- Floor of the battery bay in a foam model aeroplane. It is glued down as the two fuselage halves close, and also ties the nose to the foam under the wing.
- Datum: the bay's rear wall and middle line.
- Bay: 84 mm long and 36 mm wide, narrowing to 31 mm over the last 32 mm. A bridge 19 mm above the bay's floor covers its rear end.
- Pack: 58 × 30 × 16 mm, 48 g. It slides fore and aft to set the balance.
- A 10 mm strap goes round pack and tray, 38 mm from the rear wall, through a groove in the foam.
- An air duct 18 mm wide runs under the middle; its air must reach the pack.
- Slots in both side walls, 10.1 mm long and 1.55 mm high from the bay's floor up, centred 10 and 50 mm from the rear wall, reach 20.3 mm from the middle.
- Landing shock of 30 g: 14 N from the pack.
- 20,000 a year, at low cost.

Under the bridge, 19 mm less the 16 mm pack leaves 3 mm for the floor and some play. Plywood 1.5 mm thick is stiff enough across an 18 mm duct, takes glue well and is cut flat on a laser without a tool.

The plate is 83 mm long, which almost fills the bay and lets the pack slide. It is 30 mm wide, exactly as wide as the pack, so the strap lies flat against both.

Outside the duct some 6 mm on each side rests on foam. Less the strap's groove that is about 860 mm² of glue, and 14 N on it is only 0.016 MPa. The four tabs, 10 mm long and 40 mm across, therefore need only to place the tray in both halves and keep it from lifting. The glued edges reach from one end of the bay to the other, and so the plate also ties the nose to the foam under the wing.

Three windows of 16 × 14 mm let the air up. They stay within the duct's width and so take nothing from the glued edges.

The model, in build123d:

```python
"""Battery tray. The floor of the bay, which also ties the nose to the foam under the wing. Its tabs place it in both halves.
x runs forward, and the bay's rear wall is at x = 388; y = 0 is the middle line, and z = 0 the foam that the tray lies on."""

from build123d import *

BAY = [(388, 18), (440, 18), (472, 15.5)]  # x and half width of the battery's bay
PLY = 1.5
TRAY_TABS, TRAY_TAB_L, TRAY_TAB_HALF = (398, 438), 10, 20  # they lie in slots of the walls
BATTERY = (58, 30, 16)

rear, front = BAY[0][0], BAY[-1][0]
with BuildPart() as tray:
    with BuildSketch():
        with Locations(((rear + front) / 2, 0)):
            RectangleRounded(front - rear - 1, BATTERY[1], 2)
            with GridLocations(25, 0, 3, 1):  # air rises through them
                RectangleRounded(16, 14, 3, mode=Mode.SUBTRACT)
        with Locations(*((x, side * (TRAY_TAB_HALF - 4)) for x in TRAY_TABS for side in (-1, 1))):
            RectangleRounded(TRAY_TAB_L, 8, 1)
    extrude(amount=PLY)

result = tray.part
```
